- Turns a gear motor's rotation into a 25 mm stroke that shakes the rack of a laboratory bath.
- Datum: the motor's mounting face and shaft axis.
- Shaft: 8 mm in diameter, ending 20 mm above the datum. From 5 mm up it has a flat and measures 7 mm across it.
- Below: the heads of the motor's screws reach 4.4 mm above the datum. Around: bracket walls 35 mm from the axis.
- Above: a link whose bearing starts 24 mm up. It turns on a shoulder screw with an M5 thread 9.5 mm long. A sleeve 10 mm across and 3.8 mm long stands under the bearing.
- Load: 55 N push and pull at the link, 27 mm up, reversing at up to 200 rpm for 5,000 hours. The motor gives 0.9 N m.
- Dry but humid bay, at room temperature or a little above.
- Yearly need: 1,000.

A 25 mm stroke puts the pin 12.5 mm off the shaft's axis. The most torque it can ask is 55 N x 12.5 mm = 0.69 N m, within the motor's 0.9. A plain disc is the simplest body for this: it is turned from free-cutting steel bar, then cross-drilled and tapped. Zinc plating is enough in the dry bay.

The disc is 38 mm across. The sleeve under the bearing reaches 17.5 mm from the axis, and the flat top face ends at 18.5 mm, inside a 0.5 mm chamfer, so the sleeve has a full seat.

It is 12 mm thick, which covers the whole 9.5 mm thread of the pin. With its top level with the shaft's end it starts 8 mm above the motor and clears the screw heads by 3.6 mm.

Opposite the pin, a radial M5 thread takes a set screw that bears on the shaft's flat. The thread has 15 mm of metal from bore to rim, so the screw can sit wholly inside.

The part in FreeCAD (millimetres):

```python
"""Crank. z = 0 is its underside, 8 mm above the motor's mounting face; the shaft's axis is z."""

import FreeCAD as App
import Part
from FreeCAD import Vector

STROKE = 25
CRANK_D = 38
CRANK_H = 12
SHAFT_D = 8

crank = Part.makeCylinder(CRANK_D / 2, CRANK_H)
top = [e for e in crank.Edges if e.CenterOfMass.z > CRANK_H - 0.01]
crank = crank.makeChamfer(0.5, top)

shaft = Part.makeCylinder(SHAFT_D / 2, CRANK_H)
# M5, crank pin
pin = Part.makeCylinder(2.5, CRANK_H, Vector(-STROKE / 2, 0, 0))
# M5, set screw on the shaft's flat
screw = Part.makeCylinder(2.5, CRANK_D, Vector(0, 0, CRANK_H / 2), Vector(1, 0, 0))

result = crank.cut(shaft).cut(pin).cut(screw)
Part.show(result)
```
